We need the rear end wall of a vented water tank on a tracked fire vehicle; ten a year.

The tank's shell is a U-shaped trough with its ends open. Datum: the middle of the shell's underside. Inside, the shell is 1,490 mm wide, its floor surface is at z = 5, and its lower corners have a 5 mm radius. A lid lies on top at z = 980. Two lengthwise baffles are welded to this wall and leave 795 mm between them. The tank is 950 mm long inside.

A refill pipe of 76.1 mm outside diameter passes through at x = 560, z = 470, and is welded in.

The wall holds a full tank while the vehicle brakes in reverse at half of g. Water stands in the tank for months; the foam additives have tanks of their own.

Water standing for months rules out painted steel, whose coating would fail first at the inside welds. The wall is 304 stainless sheet, welded all round.

At the bottom, 0.975 m of water gives 9.6 kPa, and braking adds 0.5 × 9.81 × 0.95 = 4.7 kPa. On a strip held by the two baffles, the stress is 0.0143 × 795² / (2 × 5²) = 181 MPa at 5 mm. At 4 mm it would be 282 MPa, beyond the yield of 304, which is about 210 MPa. The floor weld relieves the real wall further.

The sheet stays flat and is laser-cut to fit inside the shell: 1,488 mm wide and 975 mm high, with 5 mm corners at the bottom to follow the bend. A folded shell can come out 1 mm narrow, and a wall of the full 1,490 mm would then not go in; the welds fill the 1 mm at each side. The pipe hole is 77 mm, as stainless tube of 76.1 mm may be 0.5% oversize, 76.5 mm, and would not go into a hole of 76.3 mm. At 77 mm the hole still locates the pipe for welding.

CAD program (CadQuery, mm):

```python
"""Tank back, drawn lying flat: x runs across the tank from its middle, y is the height over the shell's underside (z in the brief),
and z runs from the wall's outer face toward the water. REFILL_AT and TANK_Z give heights over the ground."""

import cadquery as cq

FLOOR_Z = 410
POST_H = 110
DECK_Z = FLOOR_Z + POST_H
PIPE_D = 76.1
TANK_W = 1500
TANK_H = 980
TANK_SHEET = 5
SKID_T = 10
REFILL_AT = (560, 1000)

TANK_Z, TANK_BEND = DECK_Z + SKID_T, 5
END_GAP, PIPE_PLAY = 1, 0.9  # at each side, for a shell folded 1 narrow; and in the hole, for a pipe 0.5% oversize


def tank_end(pipe, x, z):
    half = TANK_W / 2 - TANK_SHEET - END_GAP
    return (
        cq.Workplane("XY", origin=(0, TANK_SHEET, 0))
        .box(2 * half, TANK_H - TANK_SHEET, TANK_SHEET, centered=(True, False, False))
        .edges("|Z").edges("<Y").fillet(TANK_BEND)
        .faces(">Z").workplane(origin=(x, z - TANK_Z, 0))
        .hole(pipe + PIPE_PLAY)
    )


result = tank_end(PIPE_D, *REFILL_AT)
```
